Two upright plates, a 240 × 20 bottom flange and the deck form a box beam that joins a rail cart's girders above each axle; design the upright plate. From the cart's centreline and the deck's underside, the girders' faces stand at ±606 and the flange's top lies 218 down. Five continuous deck ribs, 20 thick and 120 deep, cross the beam at 0, ±200 and ±400, and cable ducts of 48.3 diameter pass at ±100, 68 down, in some of the beams. Wheel loads twist the girders and put about 7 kN m of bending into the beam. Fillet welds already run along the deck beside the ribs and girders. 240 plates are needed a year.

Since the ribs run through in one length, this plate has to give way to them. I laser-cut it from 15 S235, 1210 × 218, with five slots 21 wide and 120 deep. Half a millimetre on each side lets it drop over all the ribs at once, and 98 of plate remains below them. Its ends need play too: 1212 of plate between girder faces 1212 apart jams if either is slightly off. So the plate is 1210 long, which leaves 1 at each end for the fillets to bridge.

The slots cost little in bending, because flange and deck carry it: 7 kN m over their 234 spacing is 30 kN, about 10 MPa in a 240 strip of the deck. Welds to the ribs close the slots again for shear.

Every top corner, at the ends and at the slots' mouths, is cut off by 15, so that the plate clears the fillets already laid along deck, ribs and girders.

Two 48.7 holes pass the ducts. All four plates have them, so one cutting file serves; where no duct runs, they are vents.

The model, in CadQuery:

```python
"""Axle cross web. x runs from the cart's centreline and y up from the tips of the wheel flanges, so that the deck's underside lies at y = 558."""

import cadquery as cq

SIDES = (-1, 1)
TRACK = 20  # height of the rail heads
DECK_T = 12
DECK_Z = TRACK + 550
UNDER_DECK = DECK_Z - DECK_T
INNER_WEB_X = 606
END_PLAY = 1  # at each end, so that the plate drops in between the girders
SNIPE = 15  # corner cut off a plate where it crosses a fillet
CONDUIT_PLAY = 0.4
CROSS_T = 15
CROSS_FLANGE_T = 20
AXLE_CROSS_Z = TRACK + 300
RIB_T, RIB_H, RIB_XS = 20, 120, (-400, -200, 0, 200, 400)
DUCT_D = 48.3
DUCT_X = 100
DUCT_Z = TRACK + 470
foot = AXLE_CROSS_Z

web = (
    cq.Workplane("XY")
    .moveTo(0, (foot + CROSS_FLANGE_T + UNDER_DECK) / 2)
    .rect(2 * (INNER_WEB_X - END_PLAY), UNDER_DECK - foot - CROSS_FLANGE_T)
    .extrude(CROSS_T / 2, both=True)
    .pushPoints([(x, UNDER_DECK) for x in RIB_XS])
    .rect(RIB_T + 1, 2 * RIB_H)
    .extrude(CROSS_T / 2, combine="cut", both=True)
    .faces(">Y")
    .edges("|Z")
    .chamfer(SNIPE)
    .pushPoints([(side * DUCT_X, DUCT_Z) for side in SIDES])
    .circle((DUCT_D + CONDUIT_PLAY) / 2)  # for a cable duct, or as a vent
    .extrude(CROSS_T / 2, combine="cut", both=True)
)

result = web
```
